A spring-applied brake stands out from the side of a robot's shoulder and needs a cover that people may knock against. The cover must come off without loosening the brake, which goes on holding the arm.

Distances run outward from the brake's mounting face, on its axis, and angles clockwise as seen from outside:
- Brake: 71 mm diameter, from 0 to 19 mm.
- Housing around it: outer face at −2 mm, with a 73 mm hole.
- Three free M3 holes pass through the brake on a 62 mm circle at 90°, 210° and 330°. Threads 7 mm deep begin at 0. Use M3 × 25 screws.
- The brake's own screw heads, 5.7 mm wide and 1.65 high, stand on its outer face on the same circle at 0°, 120° and 240°.
- Indoor use, wiped clean; 5 a year.

I make a cup, printed in PA12 and painted. Its inside is 73 mm, 1 mm clear of the brake all round, and with a 2.5 mm wall it measures 78 mm outside. A 4 mm radius rounds the rim that people touch.

The cup's floor lies on the brake's outer face, and its open edge stops 0.6 mm short of the housing. So the screws pull it onto one face only and can't rock or bend it. The floor is 5 mm thick under the screw circle. Counterbores sink the heads and leave 1.8 mm of nylon beneath; a 25 mm screw then has 4.2 mm of thread. Three pockets, 6.5 mm wide and 2.2 deep, clear the brake's own heads, which therefore stay tight when the cap comes off. In the middle the floor is thinned to 2.5 mm from both sides.

CAD program (CadQuery, mm):

```python
"""Shoulder cap. y runs outward; the brake's mounting face lies at y = 61, and its axis at x = 15, z = 205."""

import cadquery as cq

shoulder_at = (15, 205)
thick_cheek = (30, 56)
brake_seat, shoulder_brake, shoulder_cap_d, shoulder_cap_end = 61, (71, 19), 78, 85
brake_circle = 62

rim, inside, floor, end = thick_cheek[1] + 3.6, shoulder_brake[0] + 2, brake_seat + shoulder_brake[1], shoulder_cap_end


def across(y):
    """The workplane across the brake's axis at that height, facing outward."""
    return cq.Workplane("ZX", origin=(shoulder_at[0], y, shoulder_at[1]))


cap = (
    cq.Workplane("XY", origin=(shoulder_at[0], 0, shoulder_at[1]))
    .moveTo((inside + 1) / 2, rim)
    .lineTo(shoulder_cap_d / 2, rim)
    .lineTo(shoulder_cap_d / 2, end - 4)
    .tangentArcPoint((-4, 4))
    .lineTo(25, end)
    .lineTo(24, end - 1)
    .lineTo(0, end - 1)
    .lineTo(0, floor + 1.5)
    .lineTo(23, floor + 1.5)
    .lineTo(23, floor)
    .lineTo(inside / 2, floor)
    .lineTo(inside / 2, rim + 0.5)
    .close()
    .revolve(360, (0, 0, 0), (0, 1, 0))
)
cap = cap.copyWorkplane(across(end)).polarArray(brake_circle / 2, 0, 360, 3).cboreHole(3.4, 6, 3.2)
cap = cap.cut(across(floor).polarArray(brake_circle / 2, 90, 360, 3).circle(6.5 / 2).extrude(2.2))  # over the brake's own screws

result = cap
```
